About a third of the way up a robot's welded steel frame, its plastic covers need something firm to be screwed to on each side. This piece serves one side, and 200 are needed a year. With the robot's vertical centre line as datum, two 25.4 mm square tubes pass through at x 95, y ±60. The covers there form an oval 318 × 262 mm outside and 3 mm thick.

Two steel clips, 14 mm wide with feet 34 mm long, are welded on top with their legs against the covers near (87, ±118); each is held for welding by two 4 mm pins, 19 and 28 mm inward from its leg. A further clip hangs underneath with its leg at x 52 and holds cables, which run up the middle and must not touch a cut edge. Visitors may push on the covers with 100 N.

The tubes and clips are steel and get welded, so the plate is S235 too: 3.42 mm sheet, laser-cut and coated together with the frame.

Square pockets of 25.8 mm slide over both tubes. The 0.4 mm of play across the robot lies wholly on the outer side, so the tube's inner face sets the position. Joining the front tube to the rear one also stiffens the pair at this height.

The outer edge stays 1 mm inside the covers, and the clips alone touch them. Their pin holes are cut with the outline, which puts the clips in place without a measuring jig.

The plate ends at x 56. That leaves the middle open for cables, and the hanging clip's leg at x 52 keeps them 4 mm off the edge. A 42 × 76 mm window between the pockets saves about 85 g and still leaves 9 mm of steel beside each pocket.

The model, in OpenSCAD:

```openscad
// Waist plate.

$fn = 96;

STEEL = 3.42;
BEND_R = 4;
FORMED = 3;
FORM_DRAFT = 3;
GLUE = 0.1;
SIDES = [-1, 1];  // left and right, as a visitor sees them
// height, half width, half depth and fullness
TORSO = [
    [0, 281, 330, 3.5], [155, 281, 330, 3.5], [193, 275, 322, 3.5], [234, 266, 307, 3.4],
    [275, 251, 284, 3.3], [317, 232, 254, 3.2], [358, 211, 220, 3.1], [399, 190, 186, 3],
    [440, 173, 156, 3], [478, 161, 135, 3], [505, 158, 130, 3], [550, 158, 130, 3],
    [605, 163, 132, 3], [728, 177, 138, 3], [831, 187, 143, 3], [930, 191, 145, 3],
    [1010, 184, 142, 3], [1090, 174, 138, 3], [1142, 174, 138, 3], [1170, 167, 131, 2.9],
    [1196, 154, 122, 2.7], [1222, 137, 111, 2.5], [1245, 120, 100, 2.3], [1263, 102, 90, 2.15],
    [1290, 75, 75, 2], [1320, 48, 54, 2]
];
WINDOW_CORNER = 10;
TUBE = 25.4;
TUBE_R = 3;
UPRIGHTS = [190, 120];
TUBE_PLAY = 0.4;  // the pockets are this much wider than the tubes, which pass through them
WAIST_PLATE_TOP = 493;
WAIST_PLATE_IN = 56;
WAIST_WINDOW = [120, 0, 42, 76];  // middle and size
CLIP_W = 14;
CLIP_H = 52;
CLIP_HOLES = [18, 44];
CLIP_PINS = [19, 28];  // two pins through foot and plate locate a clip while it is welded
CLIP_PIN = 4;
WAIST_CLIP_ANGLE = 58;
ARC_STEPS = 16;
eps = 0.01;

function unit(v) = v / norm(v);

function rate(k) = (TORSO[k + 1] - TORSO[k]) / (TORSO[k + 1][0] - TORSO[k][0]);

function slope(k) =
    k == 0 ? rate(0) :
    k == len(TORSO) - 1 ? rate(k - 1) :
    let (a = rate(k - 1), b = rate(k))
    [for (i = [0 : 3]) a[i] * b[i] > 0 ? 2 * a[i] * b[i] / (a[i] + b[i]) : 0];

// The row at height z, on curves that pass through the given rows and never overshoot them.
function torso_row(z) =
    let (
        k = min(max(len([for (r = TORSO) if (r[0] <= z) 1]) - 1, 0), len(TORSO) - 2),
        h = TORSO[k + 1][0] - TORSO[k][0],
        t = (z - TORSO[k][0]) / h
    )
    (1 + 2 * t) * pow(1 - t, 2) * TORSO[k]
    + t * pow(1 - t, 2) * h * slope(k)
    + t * t * (3 - 2 * t) * TORSO[k + 1]
    + t * t * (t - 1) * h * slope(k + 1);

// A point on an oval of half sizes a and b and fullness n.
function oval(a, b, n, angle) =
    let (c = cos(angle), s = sin(angle), r = pow(pow(abs(c), n) + pow(abs(s), n), -1 / n))
    [a * r * c, b * r * s];

// On the front half of the skin: angle 0 is the right seam, 90 the front. The flanks lean in by the forming draft.
function skin_point(z, angle) =
    let (row = torso_row(z), p = oval(1, row[2], row[3], angle))
    [(row[1] - tan(FORM_DRAFT) * p.y) * p.x, -p.y, z];

function skin_normal(z, angle) =
    unit(cross(skin_point(z + 1, angle) - skin_point(z - 1, angle),
               skin_point(z, angle + 0.1) - skin_point(z, angle - 0.1)));

// The point at height z that lies depth under the skin (over it, if negative).
function under_skin(z, angle, depth) =
    let (n = skin_normal(z, angle))
    skin_point(z, angle) - [n.x, n.y, 0] * (depth / (1 - n.z * n.z));

// An arc from a through m to b, without its last point.
function arc(a, m, b) =
    let (
        u = m - a,
        v = b - a,
        c = a + [v.y * (u * u) - u.y * (v * v), u.x * (v * v) - v.x * (u * u)] / (2 * cross(u, v)),
        p = a - c,
        q = b - c,
        sweep = atan2(cross(p, q), p * q)
    )
    [for (i = [0 : ARC_STEPS - 1])
        let (t = sweep * i / ARC_STEPS)
        c + [p.x * cos(t) - p.y * sin(t), p.x * sin(t) + p.y * cos(t)]];

// A closed outline of arcs, each through three points.
module arcs(points) {
    n = len(points);
    polygon([for (k = [0 : 2 : n - 2])
        each arc(points[k], points[k + 1], points[(k + 2) % n])]);
}

// The outline of a level plate that stays depth under the skin.
module plate_outline(z, depth) {
    half = [for (k = [0 : 23]) under_skin(z, 7.5 * k, depth)];
    arcs([for (s = [1, -1], k = [0 : 23]) s * [half[k].x, k > 0 ? half[k].y : 0]]);
}

module rounded_rectangle(wide, long, r) {
    offset(r = r)
        square([wide - 2 * r, long - 2 * r], center = true);
}

// Pin holes of a cover clip that stands on a plate at z, with its leg against the skin.
module clip_pins(z, angle) {
    mid = z + (CLIP_HOLES[0] + CLIP_HOLES[1]) / 2;
    skin = under_skin(mid, angle, FORMED);
    normal = skin_normal(mid, angle);
    n = unit([normal.x, normal.y, 0]);
    step = CLIP_W / 2 / norm(under_skin(mid, angle + 0.5, FORMED) - under_skin(mid, angle - 0.5, FORMED));
    sag = max([for (s = SIDES, h = [BEND_R + STEEL, CLIP_HOLES[0], CLIP_HOLES[1], CLIP_H])
        (skin - under_skin(z + h, angle + s * step, FORMED)) * n]);
    p = skin - n * (sag + GLUE);
    for (x = CLIP_PINS)
        translate([p.x - n.x * x, p.y - n.y * x])
            circle(d = CLIP_PIN);
}

module tube_pockets() {
    for (j = SIDES)
        translate([(UPRIGHTS[0] + TUBE_PLAY) / 2, j * UPRIGHTS[1] / 2])  // the play lies outboard
            rounded_rectangle(TUBE + TUBE_PLAY, TUBE + TUBE_PLAY, TUBE_R - 1);
}

module plate() {
    difference() {
        linear_extrude(height = STEEL)
            difference() {
                plate_outline(WAIST_PLATE_TOP, FORMED + 1);
                translate([WAIST_PLATE_IN - 300, -150])
                    square(300);
            }
        translate([0, 0, -eps])
            linear_extrude(height = STEEL + 2 * eps) {
                tube_pockets();
                for (m = [0, 1])
                    mirror([0, m])
                        clip_pins(WAIST_PLATE_TOP, WAIST_CLIP_ANGLE);
                // opening that saves mass
                translate([WAIST_WINDOW[0], WAIST_WINDOW[1]])
                    rounded_rectangle(WAIST_WINDOW[2], WAIST_WINDOW[3], WINDOW_CORNER);
            }
    }
}

plate();
```
